At the tail of a small quadcopter, one piece must hold two antennas clear of the metal frame; 200 are needed a year. The datum is the main deck, midway between two round posts of 3.5 mm diameter at x = ±9.7 mm, y rearwards. The posts are 21 mm tall, and a top plate then closes over them, reaching 3.2 mm behind their centres. The video antenna has a 13 mm round head 15 mm tall with a groove 2 mm wide and 0.5 mm deep, centred 7.2 mm above its lower face, and a 2.6 mm stem with a cable below. Its tip should stand above the battery, whose top is at 45 mm, but no higher than 66 mm. The receiver's antenna is a 1.7 mm bar that lies across the tail, with a block 8 mm long, 3 mm deep and 3.6 mm high at its middle. Both must come out without tools. Landing upside down puts 24 N on the video antenna's tip.

Two sleeves slide over the posts and the top plate traps them, so the mast needs no screws. The bores are 3.8 mm, with crush pips 0.04 mm tight near each end to take up the play. A web joins the sleeves to a hollow stem that leans back 30 degrees and passes behind the plate. The antenna's tip ends 58 mm above the deck.

The stem is 7.2 mm outside and 3.2 mm inside. A load of 24 N at the tip, 19.8 mm behind the stem's foot, gives 475 N mm, or about 14 MPa. PETG takes that if the layers are not pulled apart, so the mast is printed on its side, with support and a brim. The stem then lies along the layers.

The cup holds the head between two ribs and a sprung finger. The finger is 5 mm wide, thins from 1.5 to 1 mm so that it bends evenly, and drops a 0.45 mm barb into the groove. Two clips with 1.5 mm mouths take the bar from behind.

The model, in CadQuery:

```python
"""Antenna mast."""

from math import acos, atan2, cos, hypot, radians, sin, tan
import cadquery as cq

TAIL_POST = (9.7, 62.7)
SIDES = (-1, 1)
PLATE_T = 2
ARM_T = 3
BOTTOM_Z, TOP_Z = 2, 30
ARM_Z = BOTTOM_Z + PLATE_T
MIDDLE_Z = ARM_Z + ARM_T
DECK_Z = MIDDLE_Z + PLATE_T
ROUND_POST_D = 3.5
REAR_POST_L = TOP_Z - DECK_Z
LEAD_IN, SEAT_PLAY, BARB, BARB_LAND, BARB_W, SLIT = 0.4, 0.2, 0.45, 0.5, 2, 0.8
GRIP = 0.04  # each crush pip is this much tight on the post
SLEEVE_BORE, PIP_R, PIP_INSET = 3.8, 1, 2
MAST_LEAN, MAST_FOOT, SLEEVE_D, BRIDGE_Z = 30, (11.9, REAR_POST_L), 6, 13.5
STEM_D, STEM_BORE, CUP_D, CUP_FROM, CUP_TO, CUP_FLOOR = 7.2, 3.2, 16.6, 21.6, 34, 24.5
ANTENNA_D = 13
ANTENNA_GROOVE = 31.7
CUP_PLAY = 0.3
CUP_RIB_R = 0.5
CUP_RIB_LEAD = 0.7
FINGER_W, FINGER_RAMP, FINGER_TAPER, FINGER_WAIST = 5, 30, 0.5, 29
COLLAR_D, COLLAR_H = 6.8, 3
MAST_ROOT = [(-0.5, (5.6, 5.2, 1.7), 4), (1.4, (3.4, 8.6, 2), 3.9), (4, (1.7, 12, 2.4), 3.75), (8.5, (0.3, 16, 3), 3.4)]
DIPOLE_Y = 3.7
DIPOLE_Z = 5.6
DIPOLE_D = 1.7
DIPOLE_CLIP_D = 4
DIPOLE_MOUTH = 1.5


def pair(x, y):
    return [(side * x, y) for side in SIDES]


def flipped(circles):
    return [(-x, y, r) for x, y, r in reversed(circles)]


def both_sides(half):
    """The left half of an outline, completed across x = 0."""
    return [*half, *(c for c in flipped(half) if c[0])]


def belt(circles, z):
    """The wire, at height z, of a belt of tangents and arcs that runs round the circles."""
    ahead = [*circles[1:], circles[0]]
    leave = [atan2(b[1] - a[1], b[0] - a[0]) - acos((a[2] - b[2]) / hypot(b[0] - a[0], b[1] - a[1])) for a, b in zip(circles, ahead)]
    on = lambda c, angle: cq.Vector(c[0] + c[2] * cos(angle), c[1] + c[2] * sin(angle), z)
    edges = []
    for k, (here, there) in enumerate(zip(circles, ahead)):
        meet = leave[k - 1]
        wrap = (leave[k] - meet) % radians(360) - radians(360) * (here[2] < 0)
        edges.append(cq.Edge.makeThreePointArc(on(here, meet), on(here, meet + wrap / 2), on(here, leave[k])))
        edges.append(cq.Edge.makeLine(on(here, leave[k]), on(there, leave[k])))
    return cq.Wire.assembleEdges(edges)


def turned(points):
    """A profile of (radius, z) points, revolved about the z axis."""
    return cq.Workplane("XZ").polyline(points).close().revolve(360, (0, 0, 0), (0, 1, 0))


def barb(face, ramp, width=BARB_W):
    """A ridge on the +x side of a seat, ramped both ways, for the groove in what stands at x = face."""
    crest, root = face - BARB, face + 2 * SEAT_PLAY
    foot = BARB_LAND / 2 + (root - crest) / tan(radians(ramp))
    return (
        cq.Workplane("XZ")
        .polyline([(crest, BARB_LAND / 2), (crest, -BARB_LAND / 2), (root, -foot), (root, foot)])
        .close()
        .extrude(width / 2, both=True)
    )


def sleeve_bore(length):
    """The hole for a round post: a lead-in below, and near each end three crush pips that take up its play."""
    r = SLEEVE_BORE / 2
    bore = turned([(0, 0), (r + LEAD_IN, 0), (r, LEAD_IN), (r, length), (0, length)])
    for z in (PIP_INSET, length - PIP_INSET):
        pips = cq.Workplane("XY", origin=(0, 0, z)).polarArray(ROUND_POST_D / 2 - GRIP + PIP_R, 90, 360, 3).sphere(PIP_R)
        bore = bore.cut(pips)
    return bore


def on_mast(part):
    """A part drawn along the z axis, leaned and set on the mast's foot."""
    return part.rotate((0, 0, 0), (1, 0, 0), -MAST_LEAN).translate((0, *MAST_FOOT))


x, height, ridge, bore = TAIL_POST[0], REAR_POST_L, barb(ANTENNA_D / 2, FINGER_RAMP), sleeve_bore(REAR_POST_L)

# A web from both sleeves back to the stem
web = []
for z, aft, radius in ((BRIDGE_Z, MAST_FOOT[0] - (height - BRIDGE_Z) * tan(radians(MAST_LEAN)), STEM_D / 2), (height, MAST_FOOT[0], STEM_D / 2 + 0.5)):
    web.append(belt([(-x, 0, SLEEVE_D / 2 - 0.3), (0, -22, -21), (x, 0, SLEEVE_D / 2 - 0.3), (0, aft, radius)], z))
mast = cq.Workplane(obj=cq.Solid.makeLoft(web))

sleeve = turned([
    (0, 0),
    (SLEEVE_D / 2, 0),
    (SLEEVE_D / 2, DIPOLE_Z - COLLAR_H / 2),
    (COLLAR_D / 2, DIPOLE_Z),
    (SLEEVE_D / 2, DIPOLE_Z + COLLAR_H / 2),
    (SLEEVE_D / 2, height),
    (0, height),
])
for px, py in pair(x, 0):
    mast = mast.union(sleeve.translate((px, py, 0)))

root = []
for z, flare, radius in MAST_ROOT:
    root.append(belt(both_sides([flare, (0, MAST_FOOT[0] + z * tan(radians(MAST_LEAN)), radius)]), height + z))
mast = mast.union(cq.Workplane(obj=cq.Solid.makeLoft(root)))

stem = (
    turned([(0, 0), (STEM_D / 2, 0), (STEM_D / 2, CUP_FROM - 1), (CUP_D / 2, CUP_FROM + 1), (CUP_D / 2, CUP_TO), (0, CUP_TO)])
    .edges("%CIRCLE")
    .edges("not <Z")
    .fillet(1.75)
)
mast = mast.union(on_mast(stem))

wall = ANTENNA_D / 2 + CUP_PLAY
stem_bore = cq.Workplane("XY").circle(STEM_BORE / 2).extrude(CUP_TO, both=True)
cup_bore = cq.Workplane("XY", origin=(0, 0, CUP_FLOOR)).circle(wall).extrude(CUP_TO - CUP_FLOOR)
mast = mast.cut(on_mast(stem_bore.union(cup_bore)))

# Two slits in the cup's back free a finger, whose barb holds the antenna against two ribs
slits = (
    cq.Workplane("XY", origin=(0, 0, CUP_FLOOR))
    .pushPoints(pair((FINGER_W + SLIT) / 2, CUP_D / 2))
    .rect(SLIT, CUP_D / 2)
    .extrude(CUP_TO - CUP_FLOOR)
)
mast = mast.cut(on_mast(slits))

# The finger tapers on its inside up to the barb, so that it bends evenly
taper = (
    cq.Workplane("YZ")
    .polyline([(wall - SLIT, CUP_FLOOR), (wall, CUP_FLOOR), (wall + FINGER_TAPER, FINGER_WAIST), (wall - SLIT, FINGER_WAIST + FINGER_TAPER + SLIT)])
    .close()
    .extrude((FINGER_W + SLIT) / 2, both=True)
)
mast = mast.cut(on_mast(taper))
mast = mast.union(on_mast(ridge.rotate((0, 0, 0), (0, 0, 1), 90).translate((0, 0, ANTENNA_GROOVE))))

rib = turned([
    (0, CUP_FLOOR),
    (CUP_RIB_R, CUP_FLOOR),
    (CUP_RIB_R, CUP_TO - CUP_RIB_LEAD),
    (CUP_RIB_R / 4, CUP_TO - 0.1),
    (0, CUP_TO - 0.1),
]).translate((ANTENNA_D / 2 + CUP_RIB_R, 0, 0))
for angle in (210, 330):
    mast = mast.union(on_mast(rib.rotate((0, 0, 0), (0, 0, 1), angle)))

# Two clips take the receiver's dipole
dipole = (0, DIPOLE_Y, DIPOLE_Z)
clips = (
    cq.Workplane("YZ", origin=dipole)
    .circle(DIPOLE_CLIP_D / 2)
    .extrude(x + 0.4, both=True)
    .cut(cq.Workplane("XY", origin=dipole).box(x, 2 * DIPOLE_CLIP_D, 2 * DIPOLE_CLIP_D))
)
mast = mast.union(clips)

seat = cq.Workplane("YZ", origin=dipole).circle(DIPOLE_D / 2).extrude(2 * x, both=True)
mouth = cq.Workplane("YZ", origin=dipole).moveTo(DIPOLE_CLIP_D / 2, 0).rect(DIPOLE_CLIP_D, DIPOLE_MOUTH).extrude(2 * x, both=True)
reach = 0.75 * DIPOLE_CLIP_D
funnel = (
    cq.Workplane("YZ", origin=dipole)
    .polyline([(0, 0), (reach, -reach * tan(radians(30))), (reach, reach * tan(radians(30)))])
    .close()
    .extrude(2 * x, both=True)
)
mast = mast.cut(seat.union(mouth).union(funnel))

for px, py in pair(x, 0):
    mast = mast.cut(bore.translate((px, py, 0)))

result = mast
```
